This panel covers the front of a toy robot's belly, should look like a separate metal plate, and lets a speaker be heard. Heights are from the floor, depths forward from the belly's seam. The belly is straight across. In side view it runs from depth 33 at height 10.5 toward 49 at 48, then to 25.5 at 102, with a 62 mm radius at the bend. The panel lies in a recess 0.3 mm deep, 45.2 mm wide up to height 69, narrowing to 23.2 mm at 74.5 and ending at 97.5; its foot must clear the chassis at 19.5. The recess has 2.5 mm holes, pointing straight back, at height 90 on the centreline and at 27, 17 mm to each side. The speaker's opening is 29.5 mm across at height 49.5. Children will pick at the edges. Yearly need: 60,000.

A flat plate bent into place would pull at its bond for life, so I mould the panel to the belly's own curve, with the mould parted along it. It is ABS, sprayed silver for the metal look, and bonded with solvent.

It is 1.1 mm thick: 0.3 mm lies in the recess, which keeps fingernails from getting under the edge at the sides and top, and 0.8 mm stands proud so that it reads as a plate. The recess is open at the foot; there the edge relies on its bond and on the chassis, 0.5 mm below. The chassis is round in front and leaves the last 1 to 2 mm at each lower corner open to a fingernail. So the recess must end at height 21.5 and the panel at 21.65, which gives the foot a step too. The outline is 0.15 mm smaller than the recess at the sides and top. Three 2.4 mm pegs place it while the solvent sets. They all point straight back, as the holes do, so the panel goes on in one push.

Three slots, 2 mm wide and 20, 22.6 and 25.8 mm long, let the sound out. Together they open about 135 mm². Each has a border 0.8 mm wide, sunk by 0.3 mm.

The part in build123d (millimetres):

```python
"""Belly panel, lying on its back: x across, y up from the floor, z forward from the belly's seam."""

from functools import cache
from math import radians, sin, tan
from build123d import *

DRAFT = 1.0
FINE_DRAFT = 0.6  # on the belly's sides and top
PLAY = 0.15  # a side, between mouldings
RECESS = 0.3  # seat of a trim panel
WAIST_Z = 99
FLOOR_Z = 19.5
BELLY_HALF_WIDTH = 37.6
BELLY_EDGE = 4.5
BELLY_FRONT = [(33, FLOOR_Z - 9, 0), (49, 48, 62), (25.5, WAIST_Z + 3, 0)]
BELLY_BACK = [(47, FLOOR_Z - 9, 0), (47, 76, 24), (29, WAIST_Z + 3, 0)]
PANEL = [(22.6, FLOOR_Z - 5, 0), (22.6, 69, 1.5), (11.6, 74.5, 1.5), (11.6, WAIST_Z + 5, 0)]
SLOTS = [(56.5, 20), (49.5, 22.6), (42.6, 25.8)]  # height, length
SLOT_WIDTH = 2
PIN_D = 2.4  # locating pegs of the trims
PANEL_PROUD, PANEL_TOP = 0.8, WAIST_Z - 1.6
PANEL_PEGS = [(0, 90), (17, 27), (-17, 27)]


def both(half):
    """A symmetric outline from its half at +x, listed from the bottom up."""
    return [*half, *((-x, y, r) for x, y, r in reversed(half))]


def oblong(x0, x1, y0, y1, r=0):
    x0, x1, y0, y1 = *sorted((x0, x1)), *sorted((y0, y1))
    return [(x0, y0, r), (x1, y0, r), (x1, y1, r), (x0, y1, r)]


def legs(corners):
    """Each corner with its radius and the directions to its two neighbours."""
    points = [Vector(x, y) for x, y, _ in corners]
    for k, (p, corner) in enumerate(zip(points, corners)):
        yield p, corner[2], (points[k - 1] - p).normalized(), (points[(k + 1) % len(points)] - p).normalized()


def inset(corners, by):
    """A counter-clockwise outline moved inward."""
    moved = []
    for p, r, back, on in legs(corners):
        a, b = Vector(back.Y, -back.X), Vector(-on.Y, on.X)
        q = p + (a + b) * (by / (1 + a.dot(b)))
        moved.append((q.X, q.Y, r and max(r - by * (1 if on.cross(back).Z > 0 else -1), 0.3)))
    return moved


def outline(corners, z=0):
    """Straights and tangent arcs through the corners."""
    bends, lift = [], Vector(0, 0, z)
    for p, r, back, on in legs(corners):
        half, p = radians(back.get_angle(on)) / 2, p + lift
        bends.append((p + back * (r / tan(half)), p + (back + on).normalized() * (r / sin(half) - r), p + on * (r / tan(half)), r))
    edges = []
    for (start, middle, end, r), following in zip(bends, bends[1:] + bends[:1]):
        if r:
            edges.append(Edge.make_three_point_arc(start, middle, end))
        edges.append(Edge.make_line(end, following[0]))
    return Wire(edges)


def prism(corners, z0, z1, draft=DRAFT):
    """The outline at z0, drawn to z1 and narrowing by the draft."""
    if not draft:
        return Solid.extrude(Face(outline(corners, z0)), (0, 0, z1 - z0))
    return Solid.make_loft([outline(corners, z0), outline(inset(corners, abs(z1 - z0) * tan(radians(draft))), z1)], ruled=True)


def peg(x, y, d, tip, root, draft=FINE_DRAFT):
    """A round post or core pin, d across at its tip and thickening toward its root."""
    length, place = abs(root - tip), Plane((x, y, tip), x_dir=(0.6, 0.8, 0), z_dir=(0, 0, root - tip))
    if not draft:
        return Solid.make_cylinder(d / 2, length, place)
    return Solid.make_cone(d / 2, d / 2 + length * tan(radians(draft)), length, place)


@cache
def belly_skin(back, wall=0):
    """One belly shell's skin: its side outline drawn across, between drafted sides and top."""
    side = inset([(-4, FLOOR_Z - 9, 0), *(BELLY_BACK if back else BELLY_FRONT), (-4, WAIST_Z + 3, 0)], wall)
    across = Plane((0, 0, 0), x_dir=(0, 0, 1), z_dir=(-1, 0, 0))
    with BuildPart() as skin:
        add(across * prism(side, -50, 50, 0))
        add(prism(oblong(wall - BELLY_HALF_WIDTH, BELLY_HALF_WIDTH - wall, 0, WAIST_Z - wall), -3, 60, FINE_DRAFT), mode=Mode.INTERSECT)
        outer = skin.edges().filter_by(lambda e: min(v.Z for v in e.vertices()) > 15 and abs(e.center().X) > 30)
        fillet(outer, BELLY_EDGE - wall)
    return skin.part


slots = [oblong(-length / 2, length / 2, z - SLOT_WIDTH / 2, z + SLOT_WIDTH / 2, 0.9) for z, length in SLOTS]
with BuildPart() as panel:
    add(belly_skin(False, -PANEL_PROUD) & prism(inset(both(PANEL), PLAY), 20, 60, 0))
    add(prism(oblong(-50, 50, FLOOR_Z + 0.5, PANEL_TOP), 0, 60, 0), mode=Mode.INTERSECT)
    add(belly_skin(False, RECESS), mode=Mode.SUBTRACT)
    add([(peg(x, y, PIN_D, 20, 50, 0) & belly_skin(False, 0)) - belly_skin(False, 3) for x, y in PANEL_PEGS])
    add([prism(slot, 35, 50, 0) for slot in slots], mode=Mode.SUBTRACT)
    add([prism(inset(slot, -0.8), 35, 50, 0) - belly_skin(False, 0.3 - PANEL_PROUD) for slot in slots], mode=Mode.SUBTRACT)

result = panel.part
```
